This is one wall of a folding support leg, which is a narrow welded box. The datum is the leg's pivot, with x across the leg and y along it, in mm.

Two 6 mm side plates stand 44 apart. On this side their edges run from (44, 601) down to (44, 72), then turn in toward the pivot and end at (3, 56), where a stop bar meets them. The opposite wall is at x = 132 to 137. With the leg folded, an 80 mm cylinder lies alongside, its surface at about x = 24.

When the leg pushes down on its foot, this wall is pulled lengthwise with about 33 kN. It works in mud and wet grass. Two per machine, so 80 a year.

The pull settles the thickness. A strip 44 mm wide and 5 mm thick has 220 mm², so 33 kN makes 150 MPa, well under the 355 MPa yield of S355. The wall also closes the box, without which the two thin side plates could twist and spread.

It lies between the side plates, with its outer face at x = 45, 1 mm inside their edges. It is welded along both edges. The cylinder keeps about 21 mm of room.

The long part runs from y = 598 down to the knee at y = 71. There the strip is bent by about 68° and follows the edges for another 35 mm, to (12, 58), so the box stays closed almost to the stop. One bend with a 10 mm inside radius replaces a second piece and a weld across the pull.

It is laser-cut and folded on the press brake.

The part in CadQuery (millimetres):

```python
"""Leg front."""

import cadquery as cq

LEG_IN = 22
STRIP_T = 5
LEG_FRONT = [(45, 598), (45, 71), (12, 58)]

# Strip from the press brake: its metal lies to the left of the line, and its inside radius is 2 t.
r = 2 * STRIP_T
pts = [cq.Vector(*p) for p in LEG_FRONT]
ways = [(b - a).normalized() for a, b in zip(pts, pts[1:])]
m, n = [cq.Vector(-w.y, w.x) for w in ways]
other = [
    pts[0] + m * STRIP_T,
    pts[1] + (m + n) * (STRIP_T / (1 + m.dot(n))),
    pts[2] + n * STRIP_T,
]

strip = (
    cq.Workplane("XY")
    .polyline([(p.x, p.y) for p in pts + other[::-1]])
    .close()
    .extrude(LEG_IN, both=True)
    .edges(cq.selectors.NearestToPointSelector(pts[1].toTuple()))
    .fillet(r)
    .edges(cq.selectors.NearestToPointSelector(other[1].toTuple()))
    .fillet(r + STRIP_T)
)

result = strip
```
